Service staff draw battery modules of 108 kg, and lighter switch boxes, out of a rack by two grips on each front; that takes 20,000 grips a year. A grip stands on a steel front 2 mm thick, on an upright strip 16 mm wide and 122 mm high beside other fittings, with 62 mm between the front and the closed door, and it should leave a gloved hand 85 mm of width and 30 mm of depth. Sliding a module on its steel rails takes about 108 x 9.81 x 0.3 = 320 N, in the worst case on a single grip, in a dry room.

On a strip only 16 mm wide, a plain bow of round rod leaves the most room for fingers. It is 8 mm bright stainless rod, bent twice to a 12 mm radius and polished, so it needs no paint that hands would wear off.

The legs are 96 mm apart, which leaves 88 mm between them. The grip's axis stands 34 mm off the front: 30 mm is clear behind it, and 24 mm remains to the closed door.

With 320 N in the middle, and no credit for the stiff corners, the rod sees 320 x 96 / 4 / 50 = 154 MPa. Stainless steel 304 yields at about 200 MPa.

The legs pass through the 2 mm front and end flush with its back, where they are welded. The visible side stays free of weld beads, and there are no screws to work loose.

The part in CadQuery (millimetres):

```python
"""Bow handle. Its legs pass through a drawer's front and are TIG welded from behind"""

import cadquery as cq

def pair(apart, middle=0):
    return (middle - apart / 2, middle + apart / 2)


CASE_T = 2
BOW_PITCH = 96
BOW_D = 8
BOW_H = 34
BOW_BEND = 12

left, right = pair(BOW_PITCH)

path = (
    cq.Workplane("YZ")
    .moveTo(left, -CASE_T)
    .lineTo(left, BOW_H - BOW_BEND)
    .tangentArcPoint((left + BOW_BEND, BOW_H), relative=False)
    .lineTo(right - BOW_BEND, BOW_H)
    .tangentArcPoint((right, BOW_H - BOW_BEND), relative=False)
    .lineTo(right, -CASE_T)
)

handle = (
    cq.Workplane("XY", origin=(0, left, -CASE_T))
    .circle(BOW_D / 2)
    .sweep(path)
)

result = handle
```
